- Covers the connector box behind a foundry robot's base. It comes off for wiring and for changing a battery, with the plugs left in. 300 a year.
- Datum: floor level, the box's centre plane and the base's rear face.
- A tray supplies the box's front wall, bottom and rear wall. It is 424 mm wide and 380 mm long, with its underside 4 mm and its rims 196 mm above the floor.
- Foam 3 mm thick runs along the tray's edges and should be squeezed to 2 mm.
- Brackets inside have M5 threads in faces 214 mm each side of the centre plane, 118 mm behind the base, at heights of 41 and 163 mm.
- The box carries 400 V, so the lid is earthed: a bought M6 stud is welded on under its top, 260 mm behind the base and 170 mm from the centre plane, on the signal plug's side. A lead joins it to the base.
- Spray and dust, IP54; no load but handling.

The tray leaves the top and both sides open, so one sheet bent into a U closes all three with two bends and no corner seams. I laser-cut it from 2 mm DC01.

The inside sizes follow from the foam. The tray is 212 mm to each side and 196 mm high; 2 mm of squeezed foam puts the lid's inner faces at 214 and 198. The outside is therefore 432 mm wide, with its top 200 mm above the floor. The sides reach down to the tray's underside, 4 mm clear of the floor.

Two screws on each side pull the walls flat against the brackets, so the foam can't be crushed further there. Their 5.5 mm holes are the only ones. The earth stud is welded to the inner face and needs none. The lid weighs about 4.9 kg, and one person can lift it straight up past the plugs. Since the plugs stay in, the 400 V is locked off before the lid's screws are loosened. Partway up, the earth lead is undone from its stud; it goes back on before the lid is closed.

CAD program (FreeCAD, mm):

```python
"""Rear box lid. z = 0 is the floor and y = 0 the box's centre plane; the base's rear face is at x = 380."""

import FreeCAD as App
import Part
from FreeCAD import Vector

CLEAR = {3: 3.4, 4: 4.5, 5: 5.5, 6: 6.6, 8: 9, 10: 11, 12: 13.5, 16: 17.5}  # clearance holes

NECK_END = 380
NECK_TOP = 200
BOX_HALF, BOX_END, BOX_FLOOR = 216, 760, 4
SHEET = 2
LID_POINTS = [[Vector(498, j * BOX_HALF, z) for z in (41, 163)] for j in (-1, 1)]


def rounded(half, top, radius):
    """A block from the box's floor to top, with its two long upper edges rounded."""
    block = Part.makeBox(BOX_END - NECK_END, 2 * half, top - BOX_FLOOR, Vector(NECK_END, -half, BOX_FLOOR))
    edges = [
        e for e in block.Edges
        if abs(e.CenterOfMass.z - top) < 1e-6 and abs(abs(e.CenterOfMass.y) - half) < 1e-6
    ]
    return block.makeFillet(radius, edges)


# Bent sheet, with an inner bend radius equal to its thickness
lid = rounded(BOX_HALF, NECK_TOP, 2 * SHEET).cut(rounded(BOX_HALF - SHEET, NECK_TOP - SHEET, SHEET))

holes = []
for points, j in zip(LID_POINTS, (1, -1)):
    into = Vector(0, j, 0)
    holes += [Part.makeCylinder(CLEAR[5] / 2, 3 * SHEET, p - into * SHEET, into) for p in points]

result = lid.cut(holes)
Part.show(result)
```
